The first road wheel of a rubber track runs between two supports on the track frame. This part is the outer one.

Measured from the wheel axle's centre, rearward and up:
- The axle is 20 mm in diameter, with a flat 8.5 above its centre. This diameter ends 5 mm out from the part's inner face, so that the nut clamps the part. The axle mustn't turn while its M16 nut is tightened.
- A 40 mm square steel tube with 3 mm walls ends against the part's inner face, centred at (97, 59), and carries it. The tube's other end has a 16 mm vent, which is shut when the frame is bolted to the hull.
- The track's inside passes 62 mm from the axle, in front and below; the part overlaps the track's edge and must stay inside the loop.

Worst load, with the wheel on a kerb's edge: 2.3 kN upward at the axle.

Mud, water and stones. 100 a year.

The part only has to join an axle to a tube's end in one plane, so it is a flat 6 mm plate of S355, laser cut, welded to the tube and powder coated with the frame.

The axle's hole is 20.3 mm with a flat 8.7 above its centre. That flat keys the axle, so one spanner tightens the nut. Toward the tube the plate grows taller. At the tube's front edge, 77 mm behind the axle, it is 89 mm high: 2,300 × 77 / (6 × 89² / 6) = 22 MPa. At the axle the load presses flat on flat, 10.5 mm wide and 5 long: 2,300 / (10.5 × 5) = 44 MPa.

The plate stands out 10 mm behind the tube and 8 above it, which leaves a ledge for the weld. The rounded nose ends 17 mm ahead of the axle and 20 below it, and so stays clear of the track. The one 7 mm hole lies 67 mm behind the axle, and its edge is 6.5 mm ahead of the tube. The plate has no hole into the tube: one 93 mm behind the axle, at the same height, would open 5.5 mm above the tube's floor, so mud and water would get in, couldn't all run out, and would rust the tube from inside. The vent at the tube's other end serves for welding and coating.

The model, in CadQuery:

```python
"""Outer fork."""

from math import sqrt

import cadquery as cq

BELT_T = 8
TREAD_H = 11
WHEEL_D = 124
WHEEL_Y = (-335, -45, 275)
WHEEL_Z = TREAD_H + BELT_T + WHEEL_D / 2
AXLE_D = 20
AXLE_FLAT = 8.5
PLATE_T = 6
BEAM_Z = 140
OUTRIGGER_Y = (-238, 362)
FORK_NOSE = 46


def axle_hole():
    """Hole for a wheel axle, keyed with a flat on top."""
    r, flat = AXLE_D / 2 + 0.15, AXLE_FLAT + 0.2
    half = sqrt(r**2 - flat**2)
    return (
        cq.Workplane("XY")
        .moveTo(-half, flat)
        .lineTo(half, flat)
        .threePointArc((0, -r), (-half, flat))
        .close()
        .extrude(PLATE_T)
    )


reach, up = OUTRIGGER_Y[0] - WHEEL_Y[0], BEAM_Z - WHEEL_Z

# corners (x, y, radius)
corners = [
    (-FORK_NOSE, -20, 20),
    (20, -20, 30),
    (reach + 30, 14, 4),
    (reach + 30, up + 28, 4),
    (62, up + 28, 10),
]

fork = cq.Workplane("XY").polyline([(x, y) for x, y, _ in corners]).close().extrude(PLATE_T)
for x, y, radius in corners:
    fork = fork.edges(cq.selectors.NearestToPointSelector((x, y, PLATE_T / 2))).fillet(radius)

fork = fork.cut(axle_hole())

# ahead of the tube, whose end stays shut
fork = fork.cut(cq.Workplane("XY").center(reach - 30, up - 8).circle(7 / 2).extrude(PLATE_T))

result = fork
```
